- Holds a robot's outside cable conduit where it leaves the turret and starts its loop to the swinging arm.
- Datum: midway between two M6 threads, 48 mm apart along y, in a flat upright face. x lies in the face, z points out of it.
- The conduit's centre line passes x 64, y 12, z 42. It stands at 60° to the face and leans back toward the screws as it goes out.
- Two bought saddles hold it, 24 mm apart. Each has two M6 screws at 54 mm and puts the conduit's centre 18 mm above its seat.
- Allow for a 100 N tug in any direction, many times a day.
- The conduit gets changed on site with one hex key.
- Indoors, splash. 400 a year.

One bend does it. I laser a strip 73 mm wide from 3.04 mm DC01 and fold it by 120°, so the flange leans back at the conduit's 60°. The saddles sit on its outer side. The strip steps sideways by 9 mm on its way to the fold, which brings the conduit to y 12 while the foot stays over its screws.

Leaning back could have hidden those screws. The flange's tip stops about 33 mm in front of them, so a key still goes straight in.

The back of the flange is a narrow wedge where nobody can hold a nut. Four clinched M6 nuts go there, and the saddles come off with the hex key alone.

A 100 N tug at the outer saddle, 78 mm from the screws, gives at most 7.8 N m. Across the screw holes that is 85 MPa, which mild steel takes day after day. The bent piece is tumbled before powder coating, so no edge cuts the conduit.

The part in CadQuery (millimetres):

```python
"""Side bracket."""

import cadquery as cq

CLEAR = {3: 3.4, 4: 4.5, 5: 5.5, 6: 6.6, 8: 9, 10: 11, 12: 13.5, 16: 18}
SHEET = 3.04
CLINCH_HOLE = 8.7
SADDLE_SPAN = 54
SADDLE_GAP = 24
CLAMP_W = 73
SIDE_CLAMP_FOLD = 120

fold, middle = 57, 12

spine = [(-18, 3), (20, 3), (fold - 12, middle), (fold, middle)]
blank = (
    cq.Workplane("XY")
    .polyline([(x, y - CLAMP_W / 2) for x, y in spine] + [(x, y + CLAMP_W / 2) for x, y in spine[::-1]])
    .close()
    .extrude(SHEET)
    .edges("|Z and (not >X)")
    .fillet(5)
)
side_taps = cq.Workplane("XY").pushPoints([(0, 24), (0, -24)]).circle(CLEAR[6] / 2).extrude(SHEET)
blank = blank.cut(side_taps)

# A bend of one thickness' inside radius
bend = (
    cq.Workplane("YZ", origin=(fold, middle, SHEET / 2))
    .rect(CLAMP_W, SHEET)
    .revolve(SIDE_CLAMP_FOLD, (0, 1.5 * SHEET), (-1, 1.5 * SHEET))
)

# The flange is made flat, with its clinch nut holes, and turned to its bent place
flange = (
    cq.Workplane("XY", origin=(fold, middle, 0))
    .box(52, CLAMP_W, SHEET, centered=(False, True, False))
    .edges("|Z and >X")
    .fillet(5)
    .faces("<Z")
    .workplane(origin=(fold + 28, middle, 0))
    .rarray(SADDLE_GAP, SADDLE_SPAN, 2, 2)
    .hole(CLINCH_HOLE)
    .rotate((fold, 0, 2 * SHEET), (fold, -1, 2 * SHEET), SIDE_CLAMP_FOLD)
)

result = blank.union(bend).union(flange)
```
